- The visible cover of a mower's drive wheel. It closes the wheel's bowl and carries a small cap over the axle nut; it drives nothing.
- Datum: wheel axis, and the plane of the tyre's outer edge. Depths inward from there, mm.
- Bowl: 181 across at its mouth, 180 at its floor, 44 deep.
- Five screw towers in the bowl, on a radius of 50, 72 degrees apart: roofs at depth 20, with 3.3 holes, open to screws from behind. Ribs under them rise to depth 28.
- Axle end at depth 8, its nut 15 across the corners; a socket must reach it with the cover on.
- Cap: rim of 36 that lies on the cover. Its fingers pass a 30 mm bore and hook behind an edge 8.2 below the cover's face.
- Must not stand out past the tyre. It should look like a five-spoked wheel.
- Sun, mud, kerbs. Quantity: 40,000 a year.

A coloured face in full sun points to ASA, injection moulded and gated at the hidden skirt.

The disc is 180 mm across and 2.2 thick, with its face 1 mm inside the tyre's edge, so a kerb meets rubber first. A sheet that wide and thin would flex, so the look is made to work: five pentagonal pockets, 19.8 mm deep with walls of 2.3, stiffen it and leave five spokes between them. The pockets taper inward for the mould and end 5 mm above the wheel's ribs. Each has a floor 2.2 thick, level with the foot of its walls. With open pockets the cover would not close the bowl: mud and clippings would get in through five openings of about 33 by 39 mm and pack there, and the wheel must come off before the cover can. A shallow forked flute, 0.8 deep, marks each spoke.

Behind every spoke a boss of 6 mm reaches down to the wheel's tower and takes a screw from behind, so none shows.

In the middle a sleeve with a 30 mm bore lets a socket through to the nut. Its lower edge, 8.2 mm below the face, is what the cap's fingers hook behind.

The part in FreeCAD (millimetres):

```python
"""Wheel face. z runs outward along the wheel's axis from the tyre's inner edge; the brief's datum, the tyre's outer edge, is z = 50."""

import math
import FreeCAD as App
import Part
from FreeCAD import Vector

DRAFT = 1.5
FACE_R = 90
SPOKES = 5
CAP_D = 36
POCKET_TOP = [(26, 0), (60, 31), (79, 20)]  # half a pocket of the wheel's face: along its middle line, across
POCKET_FOOT = [(40, 0), (61, 20), (74, 13)]
POCKET_DEPTH = 22  # to the underside of its floor, which is as thick as the face
SMALL = (2.9, 2.3, 3.3, 6)
FACE_Z = 49
FACE_T = 2.2
FACE_SCREW_R = 50
FACE_SCREW_Z = 30


def lean(height, angle=DRAFT):
    return abs(height) * math.tan(math.radians(angle))


def polar(radius, angle):
    return radius * math.cos(math.radians(angle)), radius * math.sin(math.radians(angle))


def outline(points, radius, wall):
    """A convex outline from clockwise corners, rounded to that radius and then grown by wall."""
    normals = [Vector(0, 0, 1).cross(q - p).normalize() for p, q in zip(points, points[1:] + points[:1])]
    arcs = []
    for i, corner in enumerate(points):
        before, after = normals[i - 1], normals[i]
        centre = corner - (before + after) * (radius / (1 + before.dot(after)))
        middle = (before + after).normalize()
        arcs.append([centre + n * (radius + wall) for n in (before, middle, after)])
    edges = []
    for arc, following in zip(arcs, arcs[1:] + arcs[:1]):
        edges.append(Part.Arc(*arc).toShape())
        edges.append(Part.LineSegment(arc[2], following[0]).toShape())
    return Part.Wire(edges)


def peg(x, y, diameter, z0, z1, angle=1):
    """A round post of that diameter at z0 that narrows toward z1 (widens, if the angle is negative)."""
    return Part.makeCone(diameter / 2, diameter / 2 - lean(z1 - z0, angle), abs(z1 - z0),
                         Vector(x, y, z0), Vector(0, 0, math.copysign(1, z1 - z0)))


def pilot(x, y, screw, mouth, end):
    """The cored hole for a tapping screw."""
    return peg(x, y, screw[1], mouth, end, 0.6)


def turned(profile):
    """A body of revolution about z, from (radius, z) corners."""
    points = [Vector(r, 0, z) for r, z in profile]
    return Part.Face(Part.makePolygon(points + points[:1])).revolve(Vector(0, 0, 0), Vector(0, 0, 1), 360)


def around(shape, angles):
    return [shape.rotated(Vector(0, 0, 0), Vector(0, 0, 1), angle) for angle in angles]


def evenly(count, first=0):
    return [first + 360 * k / count for k in range(count)]


def pocket(z0, z1, wall):
    """A pocket of the wheel's face between two heights, grown by wall."""
    sections = []
    for z in (z0, z1):
        share = (FACE_Z - z) / POCKET_DEPTH
        half = [(a + (c - a) * share, b + (d - b) * share) for (a, b), (c, d) in zip(POCKET_TOP, POCKET_FOOT)]
        points = [Vector(x, y, z) for x, y in [*half, *((x, -y) for x, y in half[:0:-1])]]
        sections.append(outline(points, 3, wall))
    return Part.makeLoft(sections, True, True)


under, pockets = FACE_Z - FACE_T, evenly(SPOKES, 90 + 180 / SPOKES)
face = turned([(0, FACE_Z), (FACE_R - 1, FACE_Z), (FACE_R - 0.2, FACE_Z - 1), (FACE_R, FACE_Z - 7), (FACE_R - 2, FACE_Z - 7), (FACE_R - 2.3, under), (0, under)])
face = face.multiFuse([
    *around(pocket(under + 0.5, FACE_Z - POCKET_DEPTH, 2.3), pockets),
    peg(0, 0, CAP_D - 2, under + 0.5, under - 6),
    *(peg(*polar(FACE_SCREW_R, a), SMALL[3], FACE_SCREW_Z, under + 0.5, -0.6) for a in evenly(SPOKES, 90)),
]).removeSplitter()
face = face.cut([
    *around(pocket(FACE_Z + 1, FACE_Z - POCKET_DEPTH + FACE_T, 0), pockets),
    peg(0, 0, CAP_D - 6, under - 6, FACE_Z + 1, -0.7),
    *(pilot(*polar(FACE_SCREW_R, a), SMALL, FACE_SCREW_Z, under - 1) for a in evenly(SPOKES, 90)),
])

# a forked flute in each spoke
corners = [(21, -2.6), (72, -3.6), (85, -13), (86.5, 0), (85, 13), (72, 3.6), (21, 2.6), (21, -2.6)]
flute = Part.Face(Part.makePolygon([Vector(x, y, FACE_Z) for x, y in corners])).extrude(Vector(0, 0, -0.8))
face = face.cut(around(flute, evenly(SPOKES, 90)))

result = face.removeSplitter()
Part.show(result)
```
